- 50 a year. Right-hand hinge half of a tilting tablet head: it limits the tilt and carries the sensor that measures it.
- Datum: tilt axis in the robot's middle plane, screen upright; x left, y rear, z up.
- Neck, fixed: its side is at x −16. A 12 mm shaft leaves it along the axis and ends at x −21 with a magnet. It runs in a bush, 14 outside, with a 1 mm flange at the neck.
- A fixed 5 mm pin stands out of the neck to x −20, 22 straight above the axis.
- Angle sensor: flange on the outer side, near x −20, two M3 screws at y ±12.
- The tablet's plate has its back at y −40, with M4 holes at x −37.5, z 0 and 75.
- Driven tilt: 10° forward to 30° back. The stops must lie just beyond.
- Leaning on the head makes 9 N m about the axis, and up to 600 N on the bush, with the end stop's reaction.
- Indoors, inside a cover that ends at y 19.

The end stop decides this part. At 22 mm radius, 9 N m puts about 410 N on the pin. An arc slot in the ear takes it: in 3 mm sheet, with 2.8 mm of the pin engaged, the pressure is 410 / (5 × 2.8) = 29 MPa, easy for 5052 aluminium.

The slot is 5.6 wide, so the pin runs free. Its ends are set 1° past the driven range; with the play, the pin meets them at almost 2°. The driven range ends before them.

The ear lies at x −17.2 to −20.2, which leaves the bush flange its room at the neck and ends 0.2 past the pin. The sensor's two holes are tapped M3 in the ear, so that the sensor sits square over the magnet. The bush seat is reamed after bending.

One bend leads to the foot, 102 mm tall, with clinch nuts in 5.4 mm holes for the plate's two M4 screws. Laser cutting makes slot and outline together. The finish is black anodising.

CAD program (CadQuery, mm):

```python
"""Sensor bracket."""

import math

import cadquery as cq

CLINCH_HOLE = {3: 4.2, 4: 5.4, 6: 8.7}
NECK_W = 32
TILT_RANGE = (-30, 10)
CRADLE_Y = -43
CRADLE_T = 3
HINGE_HOLES = 75
EAR_X = NECK_W / 2 + 1.2
EAR_T = 3
BUSH_D = 14
EAR_EDGE = ((-45, -15), (17, -15), (17, 33), (-20, 87), (-45, 87))
SENSOR_HOLES = 24
STOP_PIN = (5, 36)
STOP_R = 22
STOP_SPARE = 1


def folded(x, y, x_end, y_end, thickness, height):
    """A sheet bent around the outer corner (x, y), with an inside radius of one thickness."""
    inner_x, inner_y = x - thickness, y + thickness
    return (
        cq.Workplane("XY", origin=(0, 0, -height / 2))
        .polyline([(x_end, y), (x, y), (x, y_end), (inner_x, y_end), (inner_x, inner_y), (x_end, inner_y)])
        .close()
        .extrude(height)
        .edges(cq.selectors.NearestToPointSelector((x, y, 0)))
        .fillet(2 * thickness)
        .edges(cq.selectors.NearestToPointSelector((inner_x, inner_y, 0)))
        .fillet(thickness)
    )


def polar(r, angle):
    return r * math.cos(math.radians(angle)), r * math.sin(math.radians(angle))


def arc_slot(r, start, end, width):
    """A round-ended slot along an arc about the hinge axis, on the YZ plane."""
    inner, outer = r - width / 2, r + width / 2
    middle = (start + end) / 2
    (x0, y0), (x1, y1) = polar(r, start), polar(r, end)
    dx0, dy0 = polar(width / 2, start - 90)
    dx1, dy1 = polar(width / 2, end + 90)
    return (
        cq.Workplane("YZ")
        .moveTo(*polar(outer, start))
        .threePointArc(polar(outer, middle), polar(outer, end))
        .threePointArc((x1 + dx1, y1 + dy1), polar(inner, end))
        .threePointArc(polar(inner, middle), polar(inner, start))
        .threePointArc((x0 + dx0, y0 + dy0), polar(outer, start))
        .close()
    )


ear = (
    cq.Workplane("YZ")
    .polyline(EAR_EDGE)
    .close()
    .extrude(-60)
    .edges("|X and >Y")
    .fillet(5)
)
bush_hole = cq.Workplane("YZ").circle(BUSH_D / 2).extrude(-60)
clinch_holes = (
    cq.Workplane("XZ", origin=(0, CRADLE_Y, HINGE_HOLES / 2))
    .rarray(HINGE_HOLES, HINGE_HOLES, 2, 2)
    .circle(CLINCH_HOLE[4] / 2)
    .extrude(-10)
)
sensor_holes = (
    cq.Workplane("YZ")
    .pushPoints([(SENSOR_HOLES / 2, 0), (-SENSOR_HOLES / 2, 0)])
    .circle(3 / 2)
    .extrude(-30)
)

back, forward = TILT_RANGE
stop_slot = arc_slot(
    STOP_R, 90 - forward - STOP_SPARE, 90 - back + STOP_SPARE, STOP_PIN[0] + 0.6
).extrude(-30)

result = (
    folded(-EAR_X, CRADLE_Y + CRADLE_T, -46, 17, -EAR_T, 200)
    if False
    else cq.Workplane("XY", origin=(0, 0, -100))
    .polyline(
        [
            (-46, CRADLE_Y + CRADLE_T),
            (-EAR_X, CRADLE_Y + CRADLE_T),
            (-EAR_X, 17),
            (-EAR_X - EAR_T, 17),
            (-EAR_X - EAR_T, CRADLE_Y + CRADLE_T + EAR_T),
            (-46, CRADLE_Y + CRADLE_T + EAR_T),
        ]
    )
    .close()
    .extrude(200)
    .edges(cq.selectors.NearestToPointSelector((-EAR_X, CRADLE_Y + CRADLE_T, 0)))
    .fillet(2 * EAR_T)
    .edges(cq.selectors.NearestToPointSelector((-EAR_X - EAR_T, CRADLE_Y + CRADLE_T + EAR_T, 0)))
    .fillet(EAR_T)
).intersect(ear).cut(bush_hole).cut(clinch_holes).cut(sensor_holes).cut(stop_slot)
```
